Our pulse generator stands in a tall steel cabinet that still lacks a top. It holds live parts at up to 400 V, so nothing may drip or fall in. Fans in the rear wall move the cooling air.

Seen from above, with the left front corner as datum, the shell is 412 mm wide and 900 mm deep. It has 2 mm walls at the front, left and rear, and its outer corners have a 4 mm radius. The right side is the door opening, with a 2 mm lintel standing on edge under its top. The door hangs just outside that side and is lifted 42 mm straight up to take it off.

A neighbouring cabinet's 10 mm roof plate butts against the left side.  Nothing gets mounted on this roof. The cabinet is welded together. Quantity: 60 a year.

A closed, flat plate is all this needs: the fans breathe through the rear wall, so there is no reason for an opening that could let drips in. It measures 412 x 900 mm, exactly the shell's outline. An overhang on the right would stop the door from being lifted off, and on the left the next cabinet's roof is in the way. The 4 mm corner radius follows the shell's bends.

I make it from 3 mm S235, laser cut, and weld it bare on the walls and lintel. The welded cabinet is then powder coated as a whole, as welding would burn off an earlier coat. Across the 412 mm width it sags only about 0.2 mm under its own weight, so it needs no folded edges or ribs. That saves bending.

The model, in build123d:

```python
"""Generator roof. The shell's left front corner lies at x = 1146, y = 560, and the roof's underside at z = 0."""

from build123d import *

RIGHT = (1, 0, 0)
REAR = (0, 1, 0)
UP = (0, 0, 1)
THICK = 3
GENERATOR_X = (1146, 1558)
GENERATOR_Y = (560, 1460)


def rectangle(us, vs, radius=0):
    return [(us[0], vs[0], radius), (us[1], vs[0], radius), (us[1], vs[1], radius), (us[0], vs[1], radius)]


def profile(plane, *outlines):
    """A sketch of outlines whose corners are (u, v) or (u, v, radius)."""
    with BuildSketch(plane) as sketch:
        for outline in outlines:
            corners = [corner[:2] for corner in outline]
            turn = sum(a[0] * b[1] - a[1] * b[0] for a, b in zip(corners, corners[1:] + corners[:1]))
            Polygon(*(corners if turn > 0 else corners[::-1]), align=None)
            for u, v, radius in (corner for corner in outline if len(corner) > 2 and corner[2]):
                fillet(sketch.vertices().sort_by_distance((u, v, 0))[0], radius)
    return sketch.sketch


def prism(axis, span, *outlines, mode=Mode.ADD):
    """Outlines in (y, z), (x, z) or (x, y), extruded over the span along "x", "y" or "z"."""
    plane, way = {"x": (Plane.YZ, RIGHT), "y": (Plane.XZ, REAR), "z": (Plane.XY, UP)}[axis]
    plane = Plane(Vector(way) * min(span), plane.x_dir, plane.z_dir)
    extrude(profile(plane, *outlines), max(span) - min(span), dir=way, mode=mode)


with BuildPart() as roof:
    prism("z", (0, THICK), rectangle(GENERATOR_X, GENERATOR_Y, 4))

result = roof.part
```
